In four places in a small fuselage, an M3 screw comes through a thin wall close to a 3 mm plywood frame and finds nothing to hold it. Two of these screws secure the rim of a camera bay, the other two a belly cover. I want one part for all four.

Take as datum the screw's axis, where it enters the part. The frame's face is parallel to the axis, 9 mm away. The wall lies square to the axis and touches the part's outer face, or stands 0.2 mm off it. The screws reach up to 4.5 mm in.

Landing loads press rim and cover onto their own seats, so the thread only clamps. Tightening takes 0.3 N m. The cover comes off for service, so the thread must last. Dampness and some grit get in. We use 800 a year.

Neither a thin wall nor the edge of 3 mm plywood can hold an M3 thread that is used often. A metal insert can, if something fixes it to the frame.

The block is 13 × 8 × 6 mm, sintered in PA12, which takes heat-set inserts. One end is glued to the frame, 9 mm from the screw; the other reaches 4 mm past the axis. Being symmetrical about its long middle plane, it fits left and right alike.

The insert is 4 mm long and flush with the outer face. Its 4 mm hole leaves 2 mm of nylon on each side and runs through, so a screw can't bottom.

Tightening turns the block against its glue: 300 N mm on a face of 6 × 8² / 6 = 64 mm³ is about 5 MPa at the edges. Once the screw bites, the wall takes over part of that: by friction where the two touch, through the epoxy between them where they don't.

Where the wall stands 0.2 mm off, the glue at the frame wouldn't hold the block alone. At 0.3 N m an M3 screw pulls with about 300 / (0.2 × 3) = 500 N. At 9 mm from the frame that is 4500 N mm on 8 × 6² / 6 = 48 mm³, or 94 MPa, far more than glue on plywood bears. So I have that 0.2 mm filled: filled epoxy is spread on the outer face, all round the insert but clear of the thread, before the wall goes on, and hardens before the screw is tightened. The wall then takes the pull, and it stays in place when the cover comes off. On the 8 × 8 mm round the screw, less the hole, 500 N is a pressure of about 10 MPa, which the epoxy bears easily.

The part in FreeCAD (millimetres):

```python
"""Rim block. Bonded to a frame; takes a screw of the bay rim or the belly plate along z, at its origin."""

import FreeCAD as App
import Part
from FreeCAD import Vector

INSERTS = {2: (3, 3), 3: (4, 4), 4: (5, 6)}  # heat-set inserts by thread: hole, length
BAY_SCREW = (-48, 37.8)
WING_FRAME = -39


def rod(d, start, end):
    way = end - start
    return Part.makeCylinder(d / 2, way.Length, start, way)


def insert_hole(d, at, outward, deeper=1.5):
    """Hole for a heat-set insert that lies flush at that point."""
    hole, length = INSERTS[d]
    return rod(hole, at + outward * 0.01, at - outward * (length + deeper))


foot = Part.makeBox(WING_FRAME - BAY_SCREW[0] + 4, 8, 6, Vector(-4, -4, -6))  # filled epoxy closes any gap between its outer face, z = 0, and the wall
foot = foot.cut(insert_hole(3, Vector(0, 0, 0), Vector(0, 0, 1), 3))

result = foot
Part.show(result)
```
